Each rotor blade of a cargo helicopter drone is joined to its steel spindle by a piece that must let the blade come off with hand tools; 144 are needed a year. Along x from the rotor's axis, the spindle offers a 24.98 mm round shank that ends at x = 224, with 8.1 mm cross holes in the rotor's plane at x = 193 and 212; the blade's root begins at x = 229, is 150 mm wide and 30 mm thick with round edges, and has 12.1 mm upright bores at x = 249, 45 mm either side of the axis. The joint carries a steady 33 kN outward and up to 3.5 kN of blade lift, which bends it up and down, outdoors in rain.

A pull of 33 kN with bending on top calls for one solid piece, so I mill it from 7075-T6. Bare, this alloy pits in rain, so the outside is painted.

The inner end is a 66 × 40 mm block with a 25 mm bore. Two M8 screws cross the shank in its holes. They lie in the neutral plane of flapping, so the holes weaken the shank least. Each screw is cut at two planes: 33,000 / 4 = 8.25 kN, or 225 MPa on the thread's stress area.

The outer end is a cuff of 174 × 54 mm round a slot of 150.3 × 30.1 mm, which leaves about 12 mm of metal on every side of the blade. Two M12 countersunk bolts go through the upper wall and the blade into threads in the lower wall, so there are no loose nuts.

Both ends taper, to 44 × 30 mm at the spindle and 154 × 34 mm at the blade, so that stiffness doesn't change in one step. Between them it still does, where the block meets the cuff at x = 222, and the cuff's end wall there is only 6 mm thick, with the slot's floor behind it. Blade lift bends this spot up and down; sharp inner corners would start a crack, and a crack here would throw the blade. So a fillet of 4 mm runs right round the block's foot, and the edge of the slot's floor has a radius of 1 mm, which just clears the blade's end. At the side of the M8 heads, a fillet that keeps clear of the countersinks could have only 1 mm. I let the outer countersink cut into the larger one instead, by up to 1.4 mm; the cut lies about the neutral plane of flapping, where lift strains it least.

The model, in build123d:

```python
"""Grip."""

import math
from collections import namedtuple
from build123d import *

X, Y, Z = Vector(1, 0, 0), Vector(0, 1, 0), Vector(0, 0, 1)
CUT = Mode.SUBTRACT
PITCH = {3: 0.5, 4: 0.7, 5: 0.8, 6: 1, 8: 1.25, 10: 1.5, 12: 1.75, 16: 2, 20: 2.5}
Bore = namedtuple("Bore", "at way d depth kind through sink fine")
DRILLED = []  # each hole as it is drawn, for the drilling programs


def oblong(x0, x1, y0, y1, r=0):
    return [(x0, y0, r), (x1, y0, r), (x1, y1, r), (x0, y1, r)]


def facing(at, way, x_dir=None):
    return Location(Plane(Vector(at), x_dir=x_dir, z_dir=way))


def outline(points, plane=Plane.XY):
    """A face through corners (x, y), or (x, y, radius) where they are rounded."""
    if isinstance(points, Face):
        return plane * points
    face = Face(Wire.make_polygon([p[:2] for p in points]))
    for p in points:
        if len(p) > 2 and p[2]:
            face = face.fillet_2d(p[2], [min(face.vertices(), key=lambda v: math.dist((v.X, v.Y), p[:2]))])
    return plane * face


def prism(points, z0, z1, mode=Mode.ADD, plane=Plane.XY):
    return extrude(outline(points, plane.offset(z0)), z1 - z0, dir=plane.z_dir, mode=mode)


def drill_form(at, way, d, depth, kind="drill", through=True, sink=0, fine=0):
    """A hole into the face at a point, whose outward normal is way. kind: drill, flat (a counterbore), ream, bore or tap; sink: the diameter of a countersink or lead-in; fine: a fine pitch."""
    at, way = Vector(at), Vector(way).normalized()
    DRILLED.append(Bore(at, way, d, depth, kind, through, sink, fine))
    top = 0 if kind == "tap" and not sink else 2
    steps = [(0, top), (max(d, sink) / 2, top)] + ([(sink / 2, 0), (d / 2, (d - sink) / 2)] if sink else []) + [(d / 2, -depth)]
    if kind == "tap" and not through:
        pitch = fine or PITCH[d]
        steps += [((d - pitch) / 2, -depth), ((d - pitch) / 2, -depth - 2.5 * pitch)]
    point = 0.3 * d * (kind == "ream" and not through)
    return facing(at, way) * Solid.revolve(outline(steps + [(0, steps[-1][1] - point)], Plane.XZ), 360, Axis.Z)


def hole(*where, **how):
    add(drill_form(*where, **how), mode=CUT)


def holes(points, z, way, d, depth, **how):
    add([drill_form((x, y, z), way, d, depth, **how) for x, y in points], mode=CUT)


CUFF_X, CUFF_END, CUFF_W, CUFF_H, FLARE_END = 222, 268, 174, 54, 292
ROOT_X, ROOT_CHORD, ROOT_T = 228, 150, 30
BLADE_BOLTS = [(249, -45), (249, 45)]
GRIP_X, GRIP_BLOCK_X, GRIP_W, GRIP_H, SHANK_D, SPINDLE_END = 166, 183, 66, 40, 25, 224
GRIP_SCREWS, FITTED_HOLE = (193, 212), 8.1
FOOT_R, FLOOR_R = 4, 1  # fillets round the block's foot and the slot's floor, against cracks; the blade's end leaves 1 mm at the floor
GRIP_BLENDS = [((GRIP_BLOCK_X, GRIP_W, GRIP_H, 8), (GRIP_X, 44, 30, 8)), ((CUFF_END, 166, 46, 12), (FLARE_END, 154, 34, 6))]


def centred(w, h, r):
    return oblong(-w / 2, w / 2, -h / 2, h / 2, r)


with BuildPart() as grip:
    prism(centred(CUFF_W, CUFF_H, 7), CUFF_X, CUFF_END, plane=Plane.YZ)
    prism(centred(*GRIP_BLENDS[0][0][1:]), GRIP_BLOCK_X, CUFF_X, plane=Plane.YZ)
    fillet([edge for face in grip.faces() for foot in face.inner_wires() for edge in foot.edges()], FOOT_R)
    for blend in GRIP_BLENDS:
        loft([outline(centred(*sizes), Plane.YZ.offset(x)) for x, *sizes in blend], ruled=True)
    with BuildSketch(Plane.YZ.offset(ROOT_X)):
        SlotOverall(ROOT_CHORD + 0.3, ROOT_T + 0.1)
    extrude(amount=FLARE_END - ROOT_X, mode=CUT)
    fillet([edge for edge in grip.edges() if abs(edge.center().X - ROOT_X) < 0.1], FLOOR_R)
    hole((GRIP_X, 0, 0), -X, SHANK_D, SPINDLE_END - GRIP_X + 0.5, "bore", False, SHANK_D + 1)
    for x in GRIP_SCREWS:  # they lie in the neutral plane of the blade's flapping
        hole((x, GRIP_W / 2, 0), Y, FITTED_HOLE, GRIP_W / 2, sink=18)
        hole((x, 0, 0), Y, 8, GRIP_W / 2, "tap")
    holes(BLADE_BOLTS, CUFF_H / 2, Z, 12.1, CUFF_H / 2, sink=27)
    holes(BLADE_BOLTS, 0, Z, 12, CUFF_H / 2, kind="tap")

result = grip.part
```
